- Carries one 230 mm propeller of a small quadcopter and turns it from a gear below. Heights are from the lower bearing's underside.
- Bearings: two, 4 x 9 x 4 mm, at 0 to 4 and 24 to 28; inner rings 5.6 mm outside.
- Gear: 2.9 mm bore, hub from -7.0 to -0.2. It pushes lift into the lower bearing. End play must be 0.2 mm without adjustment.
- Drive to the propeller: a 1.5 x 8 mm cross pin at 38.5.
- Propeller: 4.1 mm bore, hub floor at 49.3. An M3 lock nut on a washer of 3.2 mm bore, 5 mm high together, retains it but must not squeeze the plastic.
- Above the nut, a cap with M3 thread from 55.8 to 62.6.
- Peak torque 0.055 N m, peak lift 2.7 N, up to 5,200 rpm.
- Dry outdoor use. 240,000 a year.

At 240,000 a year I head the shaft from stainless wire and roll its thread and knurl, instead of turning bar down from the collar's 5.5 mm. Drilling the pin's hole and grinding the 4 mm bearing seats follow.

Every height is a shoulder, so nobody sets anything. The 3 mm knurl ends at -0.2, where the gear stops and leaves the 0.2 mm play. A collar, 5.5 mm across and 1.6 thick, rests on the upper bearing's inner ring when the rotor stands still. At 49.45 the shaft steps down for the M3 thread. The washer lands there, 0.15 mm above the hub's floor, and the steel takes the preload.

The tip is at 61.8, which gives the cap 6 mm of thread and stays 0.8 mm short of its end. Nominal torsion is highest in the knurled end: 16 · 55/(π · 3³) = 10 MPa, small for this steel.

The model, in build123d:

```python
"""Rotor shaft. Here z = 0 lies 9 mm above the lower bearing's underside."""

import functools
import math
from build123d import *

BOSS_DRAFT = 1
LEAD_IN = 0.5
CARRIER_Z = -9
CARRIER_TOP = 19
BEARING_BORE = 4
END_PLAY = 0.2
GEAR_SEAT = CARRIER_Z - END_PLAY
SHAFT_Z, SHAFT_COLLAR, SHAFT_TOP, SHAFT_THREAD = -16, (5.5, 1.6), 52.8, 3
SHAFT_PITCH, KNURL_D = 0.5, 3
SHAFT_BLANK = SHAFT_THREAD - 0.65 * SHAFT_PITCH
PIN_D = 1.5
PIN_Z = 29.5
HUB_FLOOR = 40.3
HUB_PLAY = 0.15
NUT_SEAT = HUB_FLOOR + HUB_PLAY  # the shaft's shoulder: it takes the nut's whole load, and the plastic none
NUT_WASHER = (9, 3.2, 1)


def tan(degrees):
    return math.tan(math.radians(degrees))


class Round(BasePartObject):
    """A boss or hole along z: diameter d at start, growing by its draft toward end."""

    def __init__(self, d, start, end, draft=BOSS_DRAFT, mode=Mode.ADD):
        height, plane = abs(end - start), Plane((0, 0, start), (1, 0, 0), (0, 0, end - start))
        shape = Solid.make_cone(d / 2, d / 2 + height * tan(draft), height, plane) if draft else Solid.make_cylinder(d / 2, height, plane)
        super().__init__(shape, mode=mode)


def shaft_profile(journal=BEARING_BORE / 2, tip=SHAFT_THREAD / 2):
    """Radius and height of the rotor shaft, from its foot to its tip."""
    collar, thick = SHAFT_COLLAR
    return [(0, SHAFT_Z), (KNURL_D / 2 - 0.3, SHAFT_Z), (KNURL_D / 2, SHAFT_Z + LEAD_IN), (KNURL_D / 2, GEAR_SEAT), (journal - 0.15, GEAR_SEAT), (journal, GEAR_SEAT + LEAD_IN),
            (journal, CARRIER_TOP), (collar / 2, CARRIER_TOP), (collar / 2, CARRIER_TOP + thick), (journal, CARRIER_TOP + thick), (journal, NUT_SEAT),
            (SHAFT_BLANK / 2, NUT_SEAT), (tip, NUT_SEAT + NUT_WASHER[2]), (tip, SHAFT_TOP - 0.3), (tip - 0.3, SHAFT_TOP), (0, SHAFT_TOP)]


@functools.cache
def make_rotor_shaft():
    with BuildPart() as shaft:
        with BuildSketch(Plane.XZ):
            Polygon(*shaft_profile(), align=None)
        revolve(axis=Axis.Z)
        with Locations(Plane.YZ.location * Pos(0, PIN_Z)):
            Round(PIN_D, -3, 3, 0, Mode.SUBTRACT)
    return shaft.part


result = make_rotor_shaft()
```
